Anyone must be able to stop this robotic lawn mower with a slap on its top. The button sits in a drained well of the control panel and moves a magnet towards switches below. Coordinates in mm: x forward, y left, z up from the ground.

- Well: floor at z 273; plan corners (109, 0), (114, ±36), (149, ±46), rounded 60, 24 and 4, and 0.6 larger all round.
- Guides: two bores at (135, ±25) from z 289 down to 262, tapering from 6.95 to 6.4 mm.
- Two springs round the guides, 13.5 mm outside, from the floor to z 293.5, 3 N each at rest.
- Up-stop: washers under the guides at z 262, each on a 2.9 x 9.5 screw.
- Magnet 6 x 3 at (130, 0), underside at z 267.5, in a blind bore 10.3 mm wide at its floor, z 263.2.
- Travel 4 mm; it must also work when struck at one end.
- Rain and sun; 30,000 a year.

A slap rarely lands in the middle, so jamming decides the shape. The button is about 89 mm wide, so a blow at one end acts 44 mm off centre. Two posts guided over 27 mm slide as long as friction stays below 27/(2 x 44) = 0.31, which greased plastic does.

The posts are 6 mm at the tip and taper like their bores, so they fit over the whole length. A 2.3 mm hole runs 23 mm up each one. It takes the washer's screw and keeps most of the post from being a solid lump.

I mould the button in red ASA for sun and colour. The cap has 2.2 mm sides and a 2.5 mm roof whose underside meets the springs at z 293.5. Its rim ends at z 277, so it lands on the well's floor after 4 mm. The middle post is 9 mm wide, with a 6.2 mm seat for the magnet, which stops 0.3 mm above the bottom of its bore.

CAD program (CadQuery, mm):

```python
"""Stop button."""

import math
import cadquery as cq


def both(half):
    return half + [(p[0], -p[1], *p[2:]) for p in half[::-1] if p[1]]


PILOT = {2.9: 2.3, 3.5: 2.8, 4.2: 3.35}
CORE_DRAFT = 0.6
MAGNET_SEAT = 6.2  # for a disc magnet 6 x 3, glued in
STOP, STOP_TOP, STOP_FLOOR, STOP_TRAVEL = both([(109, 0, 60), (114, 36, 24), (149, 46, 4)]), 296, 273, 4
STOP_POSTS = [(135, 25), (135, -25)]
STOP_POST_FOOT = 262
STOP_MAGNET, STOP_MAGNET_Z = (130, 0), 267.5


def contour(points, inset=0.0, z=0.0):
    """The closed outline through the rounded corners, moved inward by inset."""
    points = points[::-1]
    spots = [cq.Vector(x, y, 0) for x, y, _ in points]
    outline = cq.Workplane("XY", origin=(0, 0, z))
    for k, p in enumerate(spots):
        a = (p - spots[k - 1]).normalized()
        b = (spots[(k + 1) % len(spots)] - p).normalized()
        turn, inward = a.getAngle(b), (b - a).normalized()
        p = p + inward * (inset / math.cos(turn / 2))
        r = points[k][2] - inset
        run = r * math.tan(turn / 2)
        start, middle, end = p - a * run, p + inward * (r / math.cos(turn / 2) - r), p + b * run
        outline = outline.lineTo(start.x, start.y) if k else outline.moveTo(start.x, start.y)
        outline = outline.threePointArc((middle.x, middle.y), (end.x, end.y))
    return outline.close().val()


def skinned(*levels):
    """The solid between outlines of the same corners."""
    return cq.Workplane(obj=cq.Solid.makeLoft(list(levels), True))


def posts(spots, root, tip, d, draft=0.6):
    """Upright bosses, d across at the tip and wider at the root."""
    return cq.Workplane("XY", origin=(0, 0, tip)).pushPoints(spots).circle(d / 2).extrude(root - tip, taper=-draft)


def bores(spots, z0, z1, d, draft=0.0):
    """Upright holes, d across at z0."""
    return cq.Workplane("XY", origin=(0, 0, z0)).pushPoints(spots).circle(d / 2).extrude(z1 - z0, taper=draft)


def pilots(spots, mouth, floor, d):
    """Moulded holes for thread-forming screws."""
    return bores(spots, mouth, floor, PILOT[d], CORE_DRAFT)


foot, roof = STOP_FLOOR + STOP_TRAVEL, STOP_TOP - 2.5
crown = both([(116, 0, 50), (120, 30, 19), (146, 38, 4)])

button = (
    skinned(contour(STOP, 0, foot), contour(STOP, 0.2, STOP_TOP - 7), contour(crown, 0, STOP_TOP))
    .cut(skinned(contour(STOP, 2.2, foot), contour(STOP, 2.4, STOP_TOP - 8), contour(crown, 1, roof)))
    .union(posts(STOP_POSTS, roof, STOP_POST_FOOT, 6))
    .union(posts([STOP_MAGNET], roof, STOP_MAGNET_Z, 9))
    .cut(pilots(STOP_POSTS, STOP_POST_FOOT, STOP_POST_FOOT + 23, 2.9))
    .cut(bores([STOP_MAGNET], STOP_MAGNET_Z, STOP_MAGNET_Z + 3, MAGNET_SEAT))
    .cut(bores([STOP_MAGNET], STOP_MAGNET_Z, roof, 4.6, CORE_DRAFT))
)

result = button
```
